The carrying body of a plug-in server supply, 300 x 50.5 x 40 mm. Datum: front x = 0 (rearward negative), latch side y = 0, underside z = 0.

- Outside flush; side labels recessed.
- 0.76 mm covers close the top; their far skirts end at z 30.5.
- M3 x 3 cover screws: top, y 5, x −288.6, −210.5, −105.6; far side, z 34.6, x −288.6, −215, −105.6, −83.6, −17.
- Screws outward-in to neighbours: latch side (x, z) (−83.6, 35.2), (−5.5, 22); floor x −5.5, y 13 and 45.4.
- Front panel wraps the far corner to x −10.2.
- Standoffs, 4.2 mm (x, y): (−87, 12), (−218.5, 43), (−293.5, 43.5), (−293.5, 16), (−86.5, 43.5); earth, 5.4 mm: (−19, 8).
- Fan, corners R4: x −76.7 to −28.7, y 3.8 to 43.8, full height, lowered 1.5 aside.
- Latch: 3 mm rivets x −34.9, −25.7, z 35.3; catch x −15.2 to −5.4, z 31.6; 100 N.
- 20,000 yearly.

Floor and both walls are one channel of 0.76 mm DC01 steel, nickel-plated. At 20,000 a year it comes from a progressive die, with reliefs beside the flanges.

The far wall steps in by one thickness at z 28.5, below the skirts' edge, so the skirts lie flush. Three flanges, 8.5 mm deep, fold in under the cover on the latch side. Their threads, like those in the far wall, are drawn collars 1.66 mm deep: 3.3 turns of M3, where flat sheet gives one and a half.

The fan is as high as the body, so the floor has a window of 48.8 x 39.5 mm. The fan's rounded corners let it be that narrow, with 1.5 mm to go in aside. A narrow lip closes the top edge beside the fan.

The latch wall has a slot, 12.8 x 1.9 mm, for the catch, and countersunk holes that keep rivets and screws flush. Two label fields are pressed in 0.4 mm.

CAD program (FreeCAD, mm):

```python
"""Base."""

import FreeCAD as App
import Part
from FreeCAD import Vector
from math import cos, radians, tan

L, W, H = 300, 50.5, 40
T, R = 0.76, 0.6  # 22 gauge sheet, inside bend radius
M = T / 2  # middle of the sheet
UNDER = H - T  # underside of the covers
RELIEF, RELIEF_IN = 1, 1.8  # bend reliefs: width, and depth from the flange's outer face
RELIEF_Z = UNDER - RELIEF_IN
JOGGLE = T / tan(radians(30))  # run of a step of one thickness
FLANGES, FLANGE_W = [(-293, -252.7), (-217.4, -203.1), (-129.4, -89.1)], 8.5  # of the base, under the main cover
LIP_W, LIP_END_W = 5, 3.4  # of the base, beside the fan
RECESS_X, RECESS_Z, RECESS_H, RECESS_R, RECESS_DEEP = (-285, -30), 19.75, 12, 1.5, 0.4  # label panel
RECESS_L = (RECESS_X[1] - RECESS_X[0]) / 2 - 1.1  # in two halves, as an emboss is 200 long at most
RECESS_AT = (RECESS_X[0] + RECESS_L / 2, RECESS_X[1] - RECESS_L / 2)
STEP_X, STEP = -16, 0.4  # the latch wall's rim drops here
SKIRT_END = -10.4
JOGGLE_Z = 28.5
CORNER_R = 1.2
FAN = 40
FAN_L = 48
FAN_X, FAN_Y = -28.7, 23.8  # outlet face and axis
FAN_BACK = FAN_X - FAN_L
WINDOW_GAP, WINDOW_END, WINDOW_RAMP = 0.4, 7, 2
FAN_SHIFT = 1.5  # the fan goes in this far aside, past the lip
THREAD = 3
CLEAR = 3.4
SINK_D = 5.3
SINK_CONE = 120
COLLAR = 0.9
PANEL_SCREW_X, FAR_SCREW_Z = -5.5, 34.6

UP = Vector(0, 0, 1)
DOWN = Vector(0, 0, -1)
NEAR = Vector(0, -1, 0)
FAR = Vector(0, 1, 0)
COVER_ON_FLANGES = [(Vector(x, 5, H), UP) for x in (-288.6, -210.5, -105.6)]
COVER_ON_WALL = [(Vector(x, W, FAR_SCREW_Z), FAR) for x in (-288.6, -215, -105.6)]
BASE_ON_FAN_COVER = [(Vector(-83.6, 0, 35.2), NEAR)]
FAN_COVER_ON_WALL = [(Vector(x, W, FAR_SCREW_Z), FAR) for x in (-83.6, -17)]
FOOT_SCREWS = (13, 45.4)
BASE_ON_PANEL = [(Vector(PANEL_SCREW_X, 0, 22), NEAR), *[(Vector(PANEL_SCREW_X, y, 0), DOWN) for y in FOOT_SCREWS]]
RIVETS, RIVET_D, RIVET_HEAD = [(Vector(x, 0, 35.3), NEAR) for x in (-34.9, -25.7)], 3, 3.9
BARB_SLOT = ((-15.8, -3), (30.9, 32.8))
BOARD_SCREWS = [(-87, 12), (-218.5, 43), (-293.5, 43.5), (-293.5, 16), (-86.5, 43.5)]
STANDOFF_D = 4.2
EARTH_AT = (-19, 8)
EARTH_STANDOFF_D = 5.4


def block(x, y, z):
    """A box between three pairs of limits."""
    return Part.makeBox(x[1] - x[0], y[1] - y[0], z[1] - z[0], Vector(x[0], y[0], z[0]))


def bent(middle_line, span, t=T, r=R):
    """Bent sheet: its middle line in the YZ plane, over a span of X."""
    along = Vector(1, 0, 0)
    points = [Vector(span[0], y, z) for y, z in middle_line]
    middle_r = r + t / 2

    # along one face of the sheet, and back along the other
    edges = []
    end = points[0] - (points[1] - points[0]).normalize().cross(along) * (t / 2)
    for line in (points, points[::-1]):
        ways = [(b - a).normalize() for a, b in zip(line, line[1:])]
        start = line[0] + ways[0].cross(along) * (t / 2)
        edges.append(Part.LineSegment(end, start).toShape())
        for corner, into, out in zip(line[1:-1], ways, ways[1:]):
            half = into.getAngle(out) / 2
            setback = middle_r * tan(half)
            centre = corner + (out - into).normalize() * (middle_r / cos(half))
            a = corner - into * setback + into.cross(along) * (t / 2)
            b = corner + out * setback + out.cross(along) * (t / 2)
            middle = centre + (corner - centre).normalize() * (a - centre).Length
            edges.append(Part.LineSegment(start, a).toShape())
            edges.append(Part.Arc(a, middle, b).toShape())
            start = b
        end = line[-1] + ways[-1].cross(along) * (t / 2)
        edges.append(Part.LineSegment(start, end).toShape())
    return Part.Face(Part.Wire(edges)).extrude(along * (span[1] - span[0]))


def countersinks(body, seats, hole=CLEAR, d=SINK_D, cone=SINK_CONE):
    for at, out in seats:
        body = body.cut(Part.makeCylinder(hole / 2, T + 0.1, at, -out))
        body = body.cut(Part.makeCone(d / 2, 0, d / 2 / tan(radians(cone / 2)), at, -out))
    return body


def collars(body, seats):
    """Drawn and tapped collars in the sheet that lies under these screw heads."""
    for at, out in seats:
        sheet = at - out * T
        body = body.fuse(Part.makeCylinder((THREAD + T) / 2, T + COLLAR, sheet, -out))
        body = body.cut(Part.makeCylinder(THREAD / 2, T + COLLAR, sheet, -out))
    return body


def recess(face_y):
    """The label panel's shape, pressed in from this face."""
    panels = []
    for x in RECESS_AT:
        half_l, half_h = RECESS_L / 2 + RECESS_DEEP, RECESS_H / 2 + RECESS_DEEP
        panel = block(
            (x - half_l, x + half_l),
            (face_y - RECESS_DEEP, face_y + RECESS_DEEP),
            (RECESS_Z - half_h, RECESS_Z + half_h),
        )
        corners = [e for e in panel.Edges if e.BoundBox.YLength > RECESS_DEEP]
        panel = panel.makeFillet(RECESS_R + RECESS_DEEP, corners)
        rim = [e for e in panel.Edges if e.BoundBox.YMin > face_y]
        panels.append(panel.makeChamfer(RECESS_DEEP, rim))  # 45 degree sides
    return Part.makeCompound(panels)


lip = (FAN_BACK, FAN_X - WINDOW_GAP)
base = bent(
    [(M, UNDER), (M, M), (W - M, M), (W - M, JOGGLE_Z), (W - M - T, JOGGLE_Z + JOGGLE), (W - M - T, UNDER - T)],
    (-L, 0),
)
base = base.cut(block((SKIRT_END, 0), (W - RELIEF_IN, W), (0, H)))  # the front panel wraps this corner
corner = block((SKIRT_END + RELIEF, 0), (W - RELIEF_IN, W), (0, T))
corner = corner.makeFillet(
    CORNER_R, [e for e in corner.Edges if e.BoundBox.XMin > -0.1 and e.BoundBox.YMin > W - 0.1]
)
base = base.fuse(corner)
base = base.cut(block((STEP_X, 0), (0, T), (UNDER - STEP, H)))
for (x0, x1), top, reach in [*[(f, UNDER, FLANGE_W) for f in FLANGES], (lip, H, LIP_W)]:
    base = base.cut(block((x0 - RELIEF, x1 + RELIEF), (0, T), (top - RELIEF_IN, H)))
    base = base.fuse(bent([(M, RELIEF_Z - 1), (M, top - M), (reach, top - M)], (x0, x1)))
for x, s in zip(lip, (1, -1)):  # the lip clears the fan's end flanges
    outline = Part.makePolygon([
        Vector(x, LIP_END_W, UNDER),
        Vector(x + s * WINDOW_END, LIP_END_W, UNDER),
        Vector(x + s * (WINDOW_END + WINDOW_RAMP), LIP_W, UNDER),
        Vector(x, LIP_W, UNDER),
        Vector(x, LIP_END_W, UNDER),
    ])
    base = base.cut(Part.Face(outline).extrude(Vector(0, 0, T)))
base = base.fuse(recess(T)).cut(recess(0))
base = base.cut(block(BARB_SLOT[0], (0, T), BARB_SLOT[1]))

# the fan is as high as the case, so the floor has a window too
window_l, window_w = FAN_L + 2 * WINDOW_GAP, FAN - 2 + FAN_SHIFT
window_x, window_y = FAN_X - FAN_L / 2, FAN_Y + FAN_SHIFT / 2
window = block(
    (window_x - window_l / 2, window_x + window_l / 2),
    (window_y - window_w / 2, window_y + window_w / 2),
    (0, T),
)
window = window.makeFillet(0.5, [e for e in window.Edges if e.BoundBox.ZLength > T / 2])
base = base.cut(window)
for x, y in BOARD_SCREWS:
    base = base.cut(Part.makeCylinder(STANDOFF_D / 2, T, Vector(x, y, 0)))
base = base.cut(Part.makeCylinder(EARTH_STANDOFF_D / 2, T, Vector(*EARTH_AT, 0)))
base = countersinks(base, BASE_ON_FAN_COVER + BASE_ON_PANEL)
base = countersinks(base, RIVETS, RIVET_D + 0.1, RIVET_HEAD, 90)
base = collars(base, COVER_ON_FLANGES + COVER_ON_WALL + FAN_COVER_ON_WALL)

result = base.removeSplitter()
Part.show(result)
```
